Water in a stovetop coffee maker has to travel from the bottom of the boiler up into the coffee basket, and this piece carries it. Measured from the stove plane, the basket's floor has its underside at 39 mm; it is 0.3 mm titanium sheet with a central 10 mm hole. The boiler's inner radius is 39.4 mm. Its floor is at 0.6 mm near the wall and humps up to 7.6 mm on the axis, and the hump takes up 15 ml. When the flow ends, 25 to 40 ml of water must remain to protect the base. The clear bore must be at least 8 mm. The piece carries only its own weight and the flow, in water and steam up to 135 °C. Yearly need: 20,000.

The water left behind fixes the lower end. With the inlet at 10 mm, π × 39.4² × 9.4 mm less the 15 ml hump leaves 31 ml. The inlet is then 2.4 mm above the hump. The ring-shaped gap there is π × 9.2 × 2.4 = 69 mm², slightly more than the bore's 66 mm², so it doesn't throttle the flow.

The upper end stands 1 mm above the underside of the basket's floor, which gives an edge for a laser weld all round. That makes the piece 30 mm long.

It is a plain length of grade 2 titanium tube, 10 mm outside with a 0.4 mm wall, sawn and deburred. The outside fits the basket's hole and the bore is 9.2 mm.

The part in CadQuery (millimetres):

```python
"""Funnel tube. Its inlet end lies at z = 0, which is 10 mm above the stove plane."""

import cadquery as cq

BOILER_H = 77
TUBE_R, TUBE_T, TUBE_PROUD, INLET_Z = 5, 0.4, 1, 10
BASKET_DEPTH = 31
CONE_H = 7
FUNNEL_DEPTH = BASKET_DEPTH + CONE_H
TUBE_L = BOILER_H - FUNNEL_DEPTH + TUBE_PROUD - INLET_Z

result = cq.Workplane("XY").circle(TUBE_R).circle(TUBE_R - TUBE_T).extrude(TUBE_L)
```
